Ground plate of a toy coral reef that stands loose on a table and holds a moving fish upright.

- Datum: left end of the back panel's front face; x along the panel, y behind it. All tenons are 3 mm thick.
- Back panel: two tenons 26 mm wide at x = 24 and 100, y = 1.5.
- Mechanism frame: 38 mm wide at x = 73, y = 14.1. Post: 32 mm wide at x = 114, y = 11.1.
- Two cylinder clamps: 8 mm along y, at x = 15 and 47, y = 26.65.
- Front coral: 22 mm wide, centred at (118.8, −22.8), turned −33.5°. Rear coral: 14 mm wide, centred at (18.1, 46.7), turned 38°.
- The fish reaches 198 mm above the table. At its end stops the cylinder's thrust closes inside the frame. When the jaws bite on something, up to 50 N comes back through a peg that is pressed into both post and frame, and this plate carries the post's share across to the frame.
- Footprint within 180 × 130 mm. Should look like sea bed.
- Pressed together by hand, no wet glue; 20,000 a year.

Eight tenons at four different angles have to be held upright by one flat piece. A laser cuts slots at any angle as easily as square ones, so the base is a single 3 mm plywood plate.

Every slot is 0.08 mm tight in both width and thickness. That fit alone keeps the panel, frame and corals standing, so no glue is needed.

The rim is a closed free curve, about 155 × 103 mm, which reads as sea bed and stays inside the footprint. It swings out to the front right under the front coral and to the rear left under the rear one, because those slots lie furthest from the panel. Elsewhere it draws in.

The narrowest wood is about 4 mm, in front of the panel's left slot. That is enough here because the cylinder's thrust passes this slot by, and the slot carries only the panel and a child's handling.

The post's slot does feel the thrust. The fish loads the peg 6.3 mm in front of the frame's middle, and the post stands 3 mm in front of it, so the post takes up to 50 × 6.3 / 3 = 105 N. The tenon's lead-in leaves 3 × 2.5 mm of contact on the end of its slot, so that is about 14 MPa, roughly half of what birch plywood bears in its plane, and 12 mm of wood lies beyond.

The peg sits about 16 mm above that contact, so the same push also tips the post about the end of its foot, 18 mm from the slot's middle. That lifts the tenon with up to 105 × 16 / 18 = 93 N, and only the tight fit holds it down. Whether 0.08 mm grips that hard is still open: it has to be tried on cut parts, with the jaws blocked and 50 N on the cylinder.

CAD program (CadQuery, mm):

```python
"""Reef base."""

import cadquery as cq

PLY = 3  # birch; set to the measured thickness of each lot, which sizes every slot
GRIP = 0.08  # interference of every slot, mortise and tight hole; the plywood needs no glue
SLOT = PLY - GRIP
PEG_PLAY = 0.2
LINK_JOURNAL = PLY + PEG_PLAY
HEAD_H = 3
REEF_BASE = ((-12, -3), (-5, -11), (12, -7), (32, -4), (57, -6.5), (88, -19), (112, -35.5), (126, -41), (136, -31), (139, -12), (142, 8), (134, 30), (105, 38),
             (70, 42), (42, 58), (18, 62), (-2, 59), (-9, 48), (-8, 22))
PANEL_TENON_X, PANEL_TENON_W = (24, 100), 26
FAN_AT, FAN_TURN, FAN_TENON = (105, -15.5), -33.5, (15.5, 22)
TALL_AT, TALL_TURN, TALL_TENON = (19, 45.5), 38, (0, 14)
FRONT_Y = PLY + PEG_PLAY + HEAD_H + LINK_JOURNAL / 2  # middle of the fish's front layer of links; the heads of its pivot pegs lie between it and the panel
LAYER = (PLY + LINK_JOURNAL) / 2
REAR_Y = FRONT_Y + LAYER
FISH_RAM_Y = REAR_Y + PLY + PEG_PLAY
FRAME_TENON, POST_TENON = (73, 38), (114, 32)  # middle, width
HOLDER_X = 15
CRADLE_D = 14.1
ARCH_LEG = 11
ARCH_TENON = 8
BRACE_X = 47


def mortise(width, middle, at=(0, 0), turn=0):
    """The tight hole for a tenon of that width, as a solid to cut away."""
    return (
        cq.Workplane("XY", origin=(*at, 0))
        .transformed(rotate=(0, 0, turn))
        .center(*middle)
        .rect(width - GRIP, SLOT)
        .extrude(PLY)
    )


part = cq.Workplane("XY").spline(REEF_BASE, periodic=True, makeWire=True).extrude(PLY)
for x in PANEL_TENON_X:
    part = part.cut(mortise(PANEL_TENON_W, (x, PLY / 2)))
for at, turn, (middle, width) in ((FAN_AT, FAN_TURN, FAN_TENON), (TALL_AT, TALL_TURN, TALL_TENON)):
    part = part.cut(mortise(width, (middle, PLY / 2), at, turn))
for x in (HOLDER_X, BRACE_X):
    part = part.cut(mortise(ARCH_TENON, (0, 0), (x, FISH_RAM_Y + (CRADLE_D + ARCH_LEG) / 2), 90))
for (middle, width), y in ((FRAME_TENON, FISH_RAM_Y), (POST_TENON, FISH_RAM_Y - PLY)):
    part = part.cut(mortise(width, (middle, y)))

result = part
```
